A servo motor sticks out of the side of a welding robot's turret and has to be covered against spatter and dust. From the centre of the machined ring round it, the motor reaches 86 mm out and 54 mm from its axis, and its plugs and leads need up to 65 mm from the axis; the ring is 158 mm inside and about 195 mm outside, with four M4 threads on a 176 mm circle at 45 degrees to the upright. The yearly need is 1,500, and fitters must be able to take the part off to reach the plugs.

The part carries nothing but must enclose a deep, round space. At this volume a moulding in flame-retardant ABS pays for its tool, and a round form is simple to cut in one.

The rim is 188 mm across, so it stays on the ring and takes in the 176 mm screw circle. A collar 36 mm high rises with 3 degrees of draft, then an elliptic crown closes it at 118 mm. With a 2.5 mm wall the inside is 115.5 mm high, which leaves 29.5 mm beyond the motor's end. At the motor's end face the room is still about 70 mm in radius, more than the leads need. The curved crown also leaves no broad flat for spatter to lie on.

Four niches are let into the outside. Each leaves a 2.5 mm floor with a 4.5 mm hole, so short M4 screws clamp the rim on the ring and a straight driver reaches them.

The model, in build123d:

```python
"""Shoulder dome."""

import math
from build123d import *

X, Y, Z = Vector(1, 0, 0), Vector(0, 1, 0), Vector(0, 0, 1)
CLEARANCE = {3: 3.4, 4: 4.5, 5: 5.5, 6: 6.6, 8: 9, 10: 11, 12: 13.5}  # ISO 273
DRAFT = 1.5
COVER_WALL, COVER_DRAFT, SCALLOP = 2.5, 3, 4.6


def seat(origin, way, across=None):
    """A place whose Z looks along way."""
    return Plane(origin, across or (Y if abs(way.X) > 0.9 else X), way).location


def ring(centre, way, pcd, count, start=None):
    """Points on a bolt circle; they straddle its first axis unless start is given."""
    first = 180 / count if start is None else start
    return [(seat(centre, way) * Rot(0, 0, first + 360 * k / count) * Pos(pcd / 2, 0)).position for k in range(count)]


SHOULDER_DOME = (94, 36, 118)
SHOULDER_DOME_SPOTS = [tuple(p) for p in ring((0, 0, 0), Z, 176, 4)]
SLOPE = math.tan(math.radians(DRAFT))


def hull(circles, inset=0):
    """The face that a band round circles (x, y, radius) encloses; they are listed anticlockwise."""
    discs = [(Vector(x, y), r - inset) for x, y, r in circles]
    if len(discs) == 1:
        return Face(Wire.make_circle(discs[0][1], Plane(discs[0][0])))
    pairs = list(zip(discs, discs[1:] + discs[:1]))
    normals = [math.atan2((b - a).Y, (b - a).X) - math.acos((ra - rb) / (b - a).length) for (a, ra), (b, rb) in pairs]
    edges = []
    for ((a, ra), (b, rb)), now, then in zip(pairs, normals, normals[1:] + normals[:1]):
        out = [Vector(math.cos(t), math.sin(t)) for t in (now, now + (then - now) % math.tau / 2, then)]
        edges += [Edge.make_line(a + out[0] * ra, b + out[0] * rb), Edge.make_three_point_arc(*(b + o * rb for o in out))]
    return Face(Wire(edges))


def rod(d, z0, z1, origin=(0, 0, 0), way=Z):
    return seat(origin, way) * Solid.make_cylinder(d / 2, z1 - z0, Plane.XY.offset(z0))


def mound(circles, height, edge=0, inset=0, draft=DRAFT):
    """An outline raised along Z with draft, its top edge rounded."""
    top = Pos(0, 0, height) * hull(circles, inset + height * math.tan(math.radians(draft)))
    solid = Solid.make_loft([hull(circles, inset).outer_wire(), top.outer_wire()], ruled=True)
    return solid.fillet(edge, solid.faces().sort_by(Axis.Z)[-1].edges()) if edge else solid


def dome(size, inset=0):
    """A drafted collar under an elliptic crown."""
    r, straight, height = size[0] - inset, size[1], size[2] - inset
    neck = r - straight * math.tan(math.radians(COVER_DRAFT))
    crown = Pos(0, straight) * Edge.make_ellipse(neck, height - straight, start_angle=0, end_angle=88)
    rest = Wire.make_polygon([crown @ 1, (0, (crown @ 1).Y), (0, 0), (r, 0), (neck, straight)], close=False)
    return Solid.revolve(Plane.XZ * Face(Wire([crown, *rest.edges()])), 360, Axis.Z)


def scalloped(form, spots, inset=0):
    """A cover's outside (or, inset by the wall, its room) with a niche for each screw, open toward the nearest edge."""
    solid, rim = form(inset), form(0).faces().sort_by(Axis.Z)[0].outer_wire()
    height = solid.bounding_box().max.Z + 1
    for x, y, *_ in spots:
        here = Vector(x, y)
        out = here + (rim.closest_points(here)[0] - here).normalized() * 20
        niche = mound([(p.X, -p.Y, SCALLOP + inset + height * SLOPE) for p in (here, out)], height)
        solid = solid.cut(Pos(0, 0, height + (-0.5 if inset else COVER_WALL)) * Rot(180, 0, 0) * niche)
    return solid


def shoulder_dome_form(inset):
    return dome(SHOULDER_DOME, inset)


form = shoulder_dome_form
spots = SHOULDER_DOME_SPOTS
notches = ()

with BuildPart() as part:
    add(scalloped(form, spots))
    add([scalloped(form, spots, COVER_WALL), *notches], mode=Mode.SUBTRACT)
    add([rod(CLEARANCE[4], -1, COVER_WALL + 1, (x, y, 0)) for x, y, *_ in spots], mode=Mode.SUBTRACT)

result = part.part
```
